Needed 4,000 times a year: the nut that presses an ER25 collet into a tool holder and draws it out again, at up to 10,000 rpm in coolant and chips. Measured forward from the holder's front face, the M32x1.5 nose thread runs from -14 to 0 mm, and the collet's front stands at 11.7 mm; its head is 26 mm across and 5 mm long with a 30° front cone, followed by a groove 22 mm across and 3.1 mm wide, and the collet moves back 3.6 mm while it shrinks by 1 mm. A spanner for six 6.5 mm slots on a 42 mm diameter applies 100 Nm, which makes 21 kN of thrust; a stuck collet may need 2 kN to pull out, the collet must snap in by hand, and unbalance must stay under 1 g·mm.

Pushing takes a 30° seat; pulling takes a lip in the collet's groove. The lip's 25.7 mm opening sits 1.3 mm off centre, so it hooks 1.45 mm behind the head on one side, yet the head needs to give only 0.3 mm to snap in.

The lip lies 4.8 to 5.8 mm behind the front face. There it clears both groove walls, and after the full 4.4 mm of nut travel it is still 0.57 mm off the nose. Three dimples in the rear face cancel its 5.3 g·mm of unbalance.

At 21 mm long, the nut has about 8.5 mm of full thread engaged when the collet starts to close.

It is turned from 42CrMo4 bar, with seat and thread cut in one chucking so that they share an axis. Hardening to about 50 HRC protects the seat and the milled slots; seat and thread are then ground and blackened. The slots are 3 mm deep, which leaves 1.85 mm of wall at the thread relief.

CAD program (build123d, mm):

```python
"""Clamping nut. The front face lies at z = 0, the thread below it."""

from math import radians, tan
from build123d import *

FLOOR_R = 0.8
EDGE_BREAK = 0.5
DRILL_POINT = 118
THREAD_D = 32
RELIEF_R = 0.8
RELIEF_ANGLE = 30
NUT_D, NUT_L, FACE_D, BEVEL_L = 42, 21, 30, 3.5
MOUTH_D, MOUTH_L = 21.5, 0.2
SEAT_ANGLE, SEAT_L = 30, 3.3
SEAT_D = MOUTH_D + 2 * (SEAT_L - MOUTH_L) * tan(radians(SEAT_ANGLE))
RECESS_D = 28.6  # room for the collet's head as it is hooked in
LIP_FRONT, LIP_BACK = 4.8, 5.8  # clear of both walls of the collet's groove, open or closed by 1
LIP_D, LIP_OFFSET = 25.7, 1.3  # the collet's head of 26 snaps through and is drawn out by it
NUT_RELIEF_D, NUT_RELIEF_W = 32.3, 2.5  # thread relief
DIMPLES, DIMPLE_D, DIMPLE_L, DIMPLE_STEP = 3, 2.5, 2.3, 20  # in the rear face, to balance the lip
DIMPLE_CIRCLE, DIMPLE_START = (NUT_D + THREAD_D) / 2, 180 - DIMPLE_STEP * (DIMPLES - 1) / 2
SPANNER_SLOTS, SPANNER_W, SPANNER_FLOOR, SPANNER_L = 6, 6.5, 18, 16


def corners(sketch, *places):
    """The vertices of a half section at these (radius, z)."""
    return [sketch.vertices().sort_by_distance((r, z, 0))[0] for r, z in places]


def point(d):
    """Length of a drill's point."""
    return d / 2 / tan(radians(DRILL_POINT / 2))


def ramp(step):
    """Length of the slope that leads into a thread relief, for this step in diameter."""
    return step / 2 / tan(radians(RELIEF_ANGLE))


rim, major, relief = NUT_D / 2, THREAD_D / 2, LIP_BACK + NUT_RELIEF_W
with BuildPart() as nut:
    with BuildSketch(Plane.XZ) as half:
        Polygon((MOUTH_D / 2, 0), (MOUTH_D / 2, -MOUTH_L), (SEAT_D / 2, -SEAT_L), (RECESS_D / 2, -SEAT_L),
                (RECESS_D / 2, -LIP_FRONT), (MOUTH_D / 2, -LIP_FRONT), (MOUTH_D / 2, -LIP_BACK),
                (NUT_RELIEF_D / 2, -LIP_BACK), (NUT_RELIEF_D / 2, -relief),
                (major, -relief - ramp(NUT_RELIEF_D - THREAD_D)), (major, -NUT_L),
                (rim, -NUT_L), (rim, -BEVEL_L), (FACE_D / 2, 0), align=None)
        fillet(corners(half, (NUT_RELIEF_D / 2, -LIP_BACK)), RELIEF_R)
        chamfer(corners(half, (major, -NUT_L), (rim, -NUT_L)), EDGE_BREAK)
    revolve(axis=Axis.Z)
    # Off-centre lip
    with BuildSketch(Plane.XY.offset(-LIP_BACK)):
        with Locations((LIP_OFFSET, 0)):
            Circle(LIP_D / 2)
    extrude(amount=LIP_BACK - LIP_FRONT, mode=Mode.SUBTRACT)
    # Balancing dimples on the lip's deep side
    with Locations(Plane.XY.offset(-NUT_L)):
        with PolarLocations(DIMPLE_CIRCLE / 2, DIMPLES, DIMPLE_START, DIMPLES * DIMPLE_STEP):
            Cylinder(DIMPLE_D / 2, 2 * DIMPLE_L, mode=Mode.SUBTRACT)
            with Locations((0, 0, DIMPLE_L + point(DIMPLE_D) / 2)):
                Cone(DIMPLE_D / 2, 0, point(DIMPLE_D), mode=Mode.SUBTRACT)
    # Spanner slots
    with BuildPart(mode=Mode.PRIVATE) as slot:
        with BuildSketch(Plane.YZ.offset(SPANNER_FLOOR)):
            SlotOverall(2 * SPANNER_L, SPANNER_W, rotation=90)
        extrude(amount=rim - SPANNER_FLOOR)
        fillet(slot.edges().group_by(Axis.X)[0], FLOOR_R)
    with PolarLocations(0, SPANNER_SLOTS):
        add(slot.part, mode=Mode.SUBTRACT)

result = nut.part
```
